The body of a hand caulking gun: it holds the cartridge, guides the push rod and is gripped in the hand. Datum: rod axis at the cartridge space's rear wall; x rearward, z up, mm.

- Cartridge 47–50 across, 210–220 long, neck 15; push disc 40 × 4.5 behind it.
- Rod 8, sliding; 1,200 N thrust forward, or back through a release lever bearing at (60.8, 15.5).
- That lever's upper end is forked, 10.2 wide, round the web under the nose. A tapping screw ST2.9 × 6.5, its head 2.4 high and seated at (56, −18.5), stops the lever square.
- Trigger: 5.8 rivet at (35.5, −30.5), cheeks 18 apart. Its second 5.8 rivet stops at (43, −20.5) when open.
- Drive plate on the rod, x 27.5–31, z −22.5 to 9, moving 8.9 forward. A 9 mm pin head ahead of it reaches x 6.3, dipping from z −16.5 to about −19.
- Return coil 13.8 across; its last turn, 17 across in 1.4 wire, anchors at x 43.2–44.6.
- Lever spring 10.2 across, seated at x 52.8.
- Palm 82 behind the fingers at (−18, −87); squeeze 250 N.
- Damp, 5–40 °C; 100,000 a year; height under 220.

Cartridge, rod and hand loads all meet here, so one piece avoids joints in the load path. At 100,000 a year a mould with slides pays. I choose PA6-GF30 for its strength when moist; I estimate about 80 MPa at 1,200 N, and 92 MPa at the sharpest spot, to be tested.

The cradle is a half barrel of 51 mm bore and 2.5 mm wall, 228 mm long, with a 22 mm nozzle slot in a 4.5 mm front wall. Beaded rims stiffen its open edges.

Behind it, a 17 mm wide ring surrounds the drive's window and fits between the trigger's cheeks with 0.5 mm a side. The handle is a 4.2 mm web with a 23 mm flange along its back, since a solid bar would sink.

The rod bore grows from 8.2 to 8.7 mm toward the rear, so its core draws out. The pin head's pocket and the coil's T-slot open to one side, within the mould's pull. A sloped seat under the nose takes the release lever.

CAD program (build123d, mm):

```python
"""Frame."""

from math import acos, atan2, cos, degrees, hypot, radians, sin, tan
from build123d import *

def polar(start, length, angle):
    """The (x, z) that lies length from start, at angle above +x."""
    return start[0] + length * cos(radians(angle)), start[1] + length * sin(radians(angle))


def both_sides(side):
    """The corners of an outline that is symmetric about its upright axis, from those of its right side."""
    return side + [(-x, y, r) for x, y, r in reversed(side)]


def block(front, rear, bottom, top):
    """The corners of an upright rectangle."""
    return [(front, bottom, 0), (rear, bottom, 0), (rear, top, 0), (front, top, 0)]


def bite(hole, thickness, rod):
    """The tilt at which the edges of a plate's hole grip the rod."""
    return round(degrees(acos(rod / hypot(hole, thickness)) - atan2(thickness, hole)), 1)


AXIS_Z = 149
DRAFT, CORE_DRAFT, SHUT_OFF_DRAFT = 1, 0.6, 3
EDGE_R, ROOT_R = 1.5, 0.8
LAP = 0.5  # a blend reaches this far into the drafted faces that it joins
CRADLE_BORE, CRADLE_D, CRADLE_L, SLOT_W = 51, 56, 228, 22
END_WALL, FRONT_EDGE_R = 4.5, 4.5
REAR_WALL_W, REAR_WALL_TOP, REAR_WALL_FOOT, REAR_WALL_ROOT_R = 62, 39.5, 28.3, 2
FRONT_X = -CRADLE_L - END_WALL
RIM_Z, EAR_Z, SHOULDER_Z, SHOULDER_R = 8, 12.5, 15.5, 3
BEAD_H, BEAD_OUT, BEAD_R = 4.5, 2.8, 1.2
BEAD_PATH = [(FRONT_X + 1, EAR_Z), (-CRADLE_L, EAR_Z), (-CRADLE_L + 7, RIM_Z), (-10.5, RIM_Z), (1.5, 19.2)]
BEAD_BEND_R = 10
FLOOR_OPENINGS = [(-216, -120), (-93, -45), (-38, -9)]  # from x, to x
FLOOR_OPENING_W, FLOOR_OPENING_R = 31, 9
PANEL_AT, PANEL_L, PANEL_H, PANEL_LINE, PANEL_RISE = (-34, -10), 50, 10, 1, 0.6
ROD_D = 8
PULL_X = 81
PIVOT = (35.5, -30.5)
DRIVE_ARM, DRIVE_LEAN = 12.5, 37  # the arm is kept short, for the thrust
DRIVE_PIN = polar(PIVOT, DRIVE_ARM, 90 - DRIVE_LEAN)
RIVET_D = 5.8
RIVET_HOLE = 6
PLATE_X = 31
COIL_WIRE, COIL_R, COIL_TURNS = 1.4, 6.2, 6
COIL_PITCH = COIL_WIRE
COIL_ANCHOR_R = 7.8
COIL_PLAY = 0.3
COIL_STRETCH = 0.6  # at rest; it is drawn free, this far into the slot's lips
CLIP_T = 1
COIL = [(240, COIL_R, 0), (120, COIL_R, 3 * (COIL_PITCH + CLIP_T)), (360 * COIL_TURNS + 30, COIL_R, COIL_PITCH),
        (180, (COIL_R + COIL_ANCHOR_R) / 2, COIL_PITCH), (200, COIL_ANCHOR_R, 0)]  # degrees, radius, pitch
COIL_END_X = PLATE_X + COIL_WIRE + sum(angle / 360 * pitch for angle, _, pitch in COIL)
LEVER_X, LEVER_T = 60.3, 2.8
LEVER_HOLE = 8.1
FORK_W = 10.2
LEVER_COCK = bite(LEVER_HOLE, LEVER_T, ROD_D)
LEVER_UP = 13.3
LIP_R = 4.3
LIP_CENTRE = polar(polar((LEVER_X, 0), LEVER_UP, 90 + LEVER_COCK), LIP_R + LEVER_T / 2, 180 + LEVER_COCK)
SEAT_SLOPE = 20  # the lip's bend bears on a flat of the nose, 15.5 above the rod
FULCRUM = polar(LIP_CENTRE, LIP_R + LEVER_T, SEAT_SLOPE)
SEAT = polar(FULCRUM, -FORK_W / 2 * tan(radians(DRAFT)), SEAT_SLOPE)
SCREW_HEAD_H = 2.4
SCREW_L = 6.5
SCREW_PILOT = 2.5
SCREW_AT = (LEVER_X - LEVER_T / 2 - FULCRUM[1] * sin(radians(LEVER_COCK)) - SCREW_HEAD_H, -18.5)
WEB, RING_W, FLANGE_W, FLANGE_EDGE_R = 4.2, 17, 23, 1.2
WINDOW_X, POST_X, WINDOW_TOP, WINDOW_BOTTOM = 14, 41, 17.5, -24
NECK_X, NECK_BOTTOM = DRIVE_PIN[0] + RIVET_D / 2, -26.1  # the notch whose back stops the drive rivet
WINDOW = [(WINDOW_X, WINDOW_TOP, 7), (POST_X, WINDOW_TOP, 5), (POST_X, -12.3, 2), (NECK_X, -15, 4),
          (NECK_X, NECK_BOTTOM, 3), (40, NECK_BOTTOM, 5), (36, WINDOW_BOTTOM, 5), (WINDOW_X, WINDOW_BOTTOM, 7)]
TOP_Z, UNDER_TOP_Z, BACK_X, NOTCH_Z = 23.5, 19, 53.5, 20.2
FLANGE = [
    (1, TOP_Z, 0), (58.7, TOP_Z, 4), (69.5, 14.5, 3), (68.5, 5.5, 2), (62.5, 5.5, 1.8),  # top and nose
    (*polar(SEAT, 4.3, SEAT_SLOPE - 90), 6), (SEAT[0] - (NOTCH_Z - SEAT[1]) * tan(radians(SEAT_SLOPE)), NOTCH_Z, 3.5),  # seat
    (BACK_X, NOTCH_Z, 1.2), (BACK_X, -8, 10), (SCREW_AT[0], -14, 10), (SCREW_AT[0], -24, 20), (54.7, -33, 20), (59.5, -45.5, 25),  # back
    (71, -54.5, 2), (61.3, -60, 8), (70.3, -AXIS_Z, 9), (57, -AXIS_Z, 1.8), (57, -145, 1.8), (65.9, -145, 5),  # spur, handle and heel
    (57, -59, 10), (63.5, -54, 1), (56, -47.5, 25), (50.3, -33, 15), (52, -23, 15), (52, -15, 10), (49.8, -8, 8),  # inner edge
    (49.8, 19.8, 1), (44, UNDER_TOP_Z, 10), (1, UNDER_TOP_Z, 0)]  # no gusset, since a thick corner would sink
FLARE_OUT, FLARE_L = 20, 24  # the top flange widens into the rear wall, since a thicker one would sink
FLARE = block(1, FLARE_L + END_WALL - LAP, UNDER_TOP_Z + 0.1, TOP_Z - 0.1)
POST_ROOT_R, POST_ROOT = 2.8, block(1, 7, -26, 6.5)  # blends the front post into the rear wall
WEB_OUTLINE = [(3, 22, 2), (57.5, 22, 2), (65.5, 15, 2), (65.5, 10.5, 2), (52, 10.5, 1), (52, -9, 2), (55, -16, 2),
               (53.5, -33, 2), (58, -46, 2), (68, -54.5, 2), (60.5, -60, 2), (68.5, -147.5, 7), (57.5, -147.5, 2), (42, -50.5, 10),
               (32, -41.7, 4), (32, 0, 2), (3, 0, 2)]  # it also joins the nose to the rear post, inside the lever's fork
RING = [(2, 8, 2), (24, 8, 2), (24, 21, 2), (39.5, 21, 2), (46.3, 13, 5), (46.3, -10.5, 2), (50.2, -13, 5), (50.2, -30.5, 7), (42, -30.5, 1),
        (40.5, -36.5, 4), (31.5, -36.5, 4), (29, -31.5, 3), (10, -31.5, 5), (7, -28.3, 2), (2, -26.3, 2)]
TIE_W = 9  # the tie is the lower flange of the nose's web
TIE_SIDE = both_sides([(4.9, -2.7, 2.6), (4.9, 2.7, 0)])  # its roots, seen from above
TIE = [(52, 11.4, 0), (62.7, 11.4, 3), (60.8, 16.5, 0), (64, 16.5, 0), (64, 9, 0), (53.2, 9, 3.7), (53.2, 4, 0), (52, 4, 0)]
SCREW_BOSS_D = 6.5
POST_POCKET = [(4.7, -7, 1), (21, -7, 1), (21, -23.5, 1), (4.7, -23.5, 3.1)]  # the guide pin's head runs into it
POST_POCKET_Y = -5.2  # its floor
BAR_CORE_AT, BAR_CORE_L, BAR_CORE_H = (21, -27.7), 19, 2  # cores out the bar under the window
NOSE_POCKET_AT, NOSE_POCKET_W, NOSE_POCKET_H = (66, 11.8), 15, 5.5  # cores out the nose
HANDLE_RIBS, HANDLE_RIB_W, HANDLE_RIB_T = [(45.5, -28), (43.5, -44.5), (45, -56), (59, -65.5)], 8, 2
HANDLE_BOSS_AT, HANDLE_BOSS_D = (52.3, -41), 4
REAR_SLEEVE_D, REAR_SLEEVE_TAPER, SLEEVE_PROUD, SLEEVE_EDGE_R = 22, 8, 0.3, 1
ROD_BORE = (8.2, 8.5, 8.7)  # drafted: at the cradle, the window and the spring seat
SPRING_SEAT_D, SPRING_SEAT_X = 10.6, 52.8


def outline(corners):
    """A face bounded by straight lines with rounded corners."""
    with BuildSketch() as sketch:
        with BuildLine():
            FilletPolyline([c[:2] for c in corners], radius=[c[2] for c in corners], close=True)
        make_face()
    return sketch.sketch


def band(path, bend_r, width):
    """A round-ended strip along a path."""
    with BuildSketch() as sketch:
        with BuildLine():
            FilletPolyline(path, radius=bend_r)
            offset(amount=width / 2)
        make_face()
    return sketch.sketch


def spot(at, diameter):
    """A round face."""
    return Pos(at) * Face(Wire.make_circle(diameter / 2))


def slab(profile, width, edge=0, taper=DRAFT):
    """A side profile, extruded and drafted to both sides of the parting plane y = 0. A negative taper gives a cutter."""
    with BuildPart() as body:
        with BuildSketch(Plane.XZ):
            add(profile)
        extrude(amount=width / 2)
        draft(body.faces().filter_by(Axis.Y, reverse=True), Plane.XZ, taper)
        if edge:
            fillet(body.faces().sort_by(Axis.Y)[0].edges(), edge)
        mirror(about=Plane.XZ)
    return body.part


def facing(at, angle=0):
    """The plane at (x, z) whose normal points angle above +x."""
    return Plane((at[0], 0, at[1]), (0, 1, 0), (cos(radians(angle)), 0, sin(radians(angle))))


def trough(width, top):
    """A U about the rod's axis, drafted up to top."""
    side = polar((0, 0), width / 2, -DRAFT)
    mouth = side[0] + (top - side[1]) * tan(radians(DRAFT))
    with BuildSketch() as sketch:
        with BuildLine():
            ThreePointArc((-side[0], side[1]), (0, -width / 2), side)
            Polyline(side, (mouth, top), (-mouth, top), (-side[0], side[1]))
        make_face()
    return sketch.sketch


def cradle_room(top=REAR_WALL_TOP + 1):
    """The cartridge's bed with its nozzle slot and floor openings, and the room above the rims; drafted upward."""
    with BuildSketch() as above, Locations((0, SHOULDER_Z)):
        Trapezoid(REAR_WALL_W + 5, top - SHOULDER_Z, 90 + SHUT_OFF_DRAFT, align=(Align.CENTER, Align.MIN))
    with BuildPart() as room:
        for section, root in [(trough(CRADLE_BORE, top), REAR_WALL_ROOT_R), (above.sketch, SHOULDER_R)]:
            with BuildPart() as bed:
                with BuildSketch(Plane.YZ):
                    add(section)
                extrude(amount=-CRADLE_L)
                draft(bed.faces().filter_by(Axis.X), Plane.XY, -DRAFT)
                for end, radius in [(0, EDGE_R), (-1, root)]:
                    fillet(bed.faces().sort_by(Axis.X)[end].edges().sort_by(Axis.Z)[0], radius)
        with BuildSketch(Plane.YZ.offset(FRONT_X)):
            add(trough(SLOT_W, top))
        extrude(amount=2 * END_WALL, both=True)
        with BuildSketch(Plane.XY.offset(-CRADLE_D / 4)):
            for start, end in FLOOR_OPENINGS:
                with Locations(((start + end) / 2, 0)):
                    RectangleRounded(end - start, FLOOR_OPENING_W, FLOOR_OPENING_R)
        extrude(amount=-CRADLE_D / 4 - 1, taper=SHUT_OFF_DRAFT)
    return room.part


def rear_holes(end=PULL_X):
    """Rod bore, spring seat, the screw's blind pilot and the nose's pocket; all open toward the rear."""
    front, middle, rear = ROD_BORE
    with BuildPart() as holes:
        with BuildSketch():
            Polygon((-1, 0), (end, 0), (end, SPRING_SEAT_D / 2), (SPRING_SEAT_X, SPRING_SEAT_D / 2), (SPRING_SEAT_X, rear / 2),
                    (POST_X, middle / 2), (WINDOW_X + 1, middle / 2), (-1, front / 2))
        revolve(axis=Axis.X)
        with BuildSketch(facing(SCREW_AT).offset(-SCREW_L - 0.6)):
            Circle(SCREW_PILOT / 2)
        extrude(amount=end - NECK_X)
        with BuildSketch(facing(NOSE_POCKET_AT)):
            RectangleRounded(NOSE_POCKET_W, NOSE_POCKET_H, EDGE_R)
        extrude(amount=end - NOSE_POCKET_AT[0], taper=-DRAFT)
    return holes.part


def side_pockets():
    """The front post's pocket, the bar's core and the rear post's T-slot for the drive coil; all open toward the right side."""
    with BuildPart() as pockets:
        with BuildSketch(Plane.XZ.offset(-POST_POCKET_Y)):
            add(outline(POST_POCKET))
            with Locations(BAR_CORE_AT):
                SlotOverall(BAR_CORE_L, BAR_CORE_H)
        extrude(amount=-FLANGE_W, taper=-CORE_DRAFT)
        for radius, start in [(COIL_R, POST_X - 2), (COIL_ANCHOR_R, COIL_END_X - COIL_WIRE + COIL_STRETCH)]:
            with BuildPart() as slot:
                with BuildSketch(Plane.YZ.offset(start)):
                    add(trough(2 * (radius + COIL_PLAY) + COIL_WIRE, FLANGE_W), rotation=-90)
                extrude(amount=COIL_END_X + COIL_STRETCH + COIL_PLAY - start)
                draft(slot.faces().filter_by(Axis.X), Plane.XZ, CORE_DRAFT)
                fillet(slot.edges().filter_by(Axis.X, reverse=True).group_by(Axis.Y)[0], COIL_WIRE / 2)
    return pockets.part


def oval(start, end, width=CRADLE_D, foot=CRADLE_D / 2):
    """An upright oval as high as the rear wall, from start to end along x; its foot is the barrel's, unless it is given."""
    with BuildPart() as body:
        with BuildSketch(Plane.YZ.offset(start)), Locations((0, (REAR_WALL_TOP - foot) / 2)):
            SlotOverall(REAR_WALL_TOP + foot, width, rotation=90)
        extrude(amount=end - start)
    return body.part


def rear_wall():
    """An oval plate with a rounded edge, drafted to both sides."""
    with BuildPart() as wall:
        add(oval(-END_WALL, END_WALL, REAR_WALL_W, REAR_WALL_FOOT), rotation=(0, 0, -CORE_DRAFT))
        fillet(wall.faces().sort_by(Axis.X)[-1].edges(), EDGE_R)
        split(bisect_by=Plane.XZ)
        mirror(about=Plane.XZ)
        add(slab(outline(block(-LAP, 2 * END_WALL, -CRADLE_D, CRADLE_D)), 2 * CRADLE_D, taper=CORE_DRAFT), mode=Mode.INTERSECT)
    return wall.part


def cradle_blank():
    """The cradle's outside: half barrel, rear wall, beaded rims and oval panel."""
    spine = [(x, z - BEAD_H / 2) for x, z in BEAD_PATH]
    side = [(FRONT_X, -CRADLE_D), (FRONT_X, spine[0][1]), *spine[1:], (spine[-1][0], -CRADLE_D)]
    with BuildPart() as blank:
        add(oval(FRONT_X - 1, END_WALL))
        add(slab(Face(Wire.make_polygon(side)), CRADLE_D + 2, taper=CORE_DRAFT), mode=Mode.INTERSECT)
        rim = blank.edges().filter_by_position(Axis.X, FRONT_X - 1, FRONT_X + 1)
        fillet([e for e in rim if abs(e.center().Y) > CRADLE_D / 3], FRONT_EDGE_R)
        add(rear_wall())
        with BuildPart():
            add(slab(band(spine, BEAD_BEND_R, BEAD_H), CRADLE_D + 2 * BEAD_OUT, BEAD_R, CORE_DRAFT))
            with BuildSketch():
                RectangleRounded(2 * (BEAD_OUT - FRONT_X), CRADLE_D + 2 * BEAD_OUT + 0.2, FRONT_EDGE_R + 2 * BEAD_OUT)
            extrude(amount=REAR_WALL_TOP, mode=Mode.INTERSECT)
        with BuildPart():
            with BuildSketch(Plane.YZ):
                Circle(CRADLE_D / 2 + PANEL_RISE)
            extrude(amount=-CRADLE_L)
            with BuildSketch(Plane.XZ), Locations(PANEL_AT):
                SlotOverall(PANEL_L, PANEL_H)
                SlotOverall(PANEL_L - 2 * PANEL_LINE, PANEL_H - 2 * PANEL_LINE, mode=Mode.SUBTRACT)
            extrude(amount=CRADLE_D, mode=Mode.INTERSECT)
    return blank.part


def blend(corners, width, wall_x, hollow, edge=0):
    """A side outline, hollowed from both sides down to width, so that it sweeps out into the wall at wall_x."""
    half = hollow.bounding_box().max
    reach = width / 2 + half.Y
    with BuildPart() as body:
        add(slab(outline(corners), 2 * reach))
        add(oval(0, PULL_X), mode=Mode.INTERSECT)
        with BuildSketch():
            with Locations((wall_x - LAP + half.X, reach)):
                add(hollow)
            mirror(about=Plane.XZ)
        extrude(amount=CRADLE_D, both=True, mode=Mode.SUBTRACT)
        if edge:
            fillet(body.edges().filter_by(lambda e: e.geom_type != GeomType.LINE and e.length > half.Y), edge)
    return body.part


with BuildSketch() as web:
    add(outline(WEB_OUTLINE))
    offset(outline(WINDOW), ROOT_R / 2, mode=Mode.SUBTRACT)
with BuildPart() as frame:
    # web, flange, the ring round the window, and the handle's ribs and boss
    add(slab(web.sketch, WEB, EDGE_R))
    add(slab(outline(FLANGE), FLANGE_W, FLANGE_EDGE_R))
    fillet(frame.edges(Select.NEW), ROOT_R)
    add(slab(outline(RING) - outline(WINDOW), RING_W, FLANGE_EDGE_R))
    add(slab(band(HANDLE_RIBS, HANDLE_RIB_T, HANDLE_RIB_T), HANDLE_RIB_W, HANDLE_RIB_T / 3))
    add(slab(spot(HANDLE_BOSS_AT, HANDLE_BOSS_D), FLANGE_W - 1, EDGE_R))
    # flare, front post's root and the nose's tie
    add(blend(FLARE, FLANGE_W - LAP, END_WALL, Face(Wire([Edge.make_ellipse(FLARE_L, FLARE_OUT)])), FLANGE_EDGE_R))
    add(blend(POST_ROOT, RING_W - LAP, END_WALL, spot((0, 0), 2 * POST_ROOT_R)))
    add(blend(TIE, TIE_W, BACK_X, outline(TIE_SIDE)))
    # rear sleeve
    with BuildPart() as sleeve:
        with BuildSketch(Plane.YZ.offset(POST_X - SLEEVE_PROUD)):
            Circle(REAR_SLEEVE_D / 2)
        extrude(amount=BACK_X - POST_X - EDGE_R, taper=REAR_SLEEVE_TAPER)
        fillet(sleeve.edges().sort_by(Axis.X)[0], SLEEVE_EDGE_R)
    with BuildSketch(facing(SCREW_AT).offset(-SCREW_HEAD_H)):
        Circle(SCREW_BOSS_D / 2)
    extrude(amount=SCREW_HEAD_H - SCREW_L)
    # cradle
    add(cradle_blank())
    add(cradle_room(), mode=Mode.SUBTRACT)
    # cored holes
    add([rear_holes(), side_pockets()], mode=Mode.SUBTRACT)
    with Locations(Plane.XZ), Locations(PIVOT):
        Hole(RIVET_HOLE / 2)

result = frame.part
```
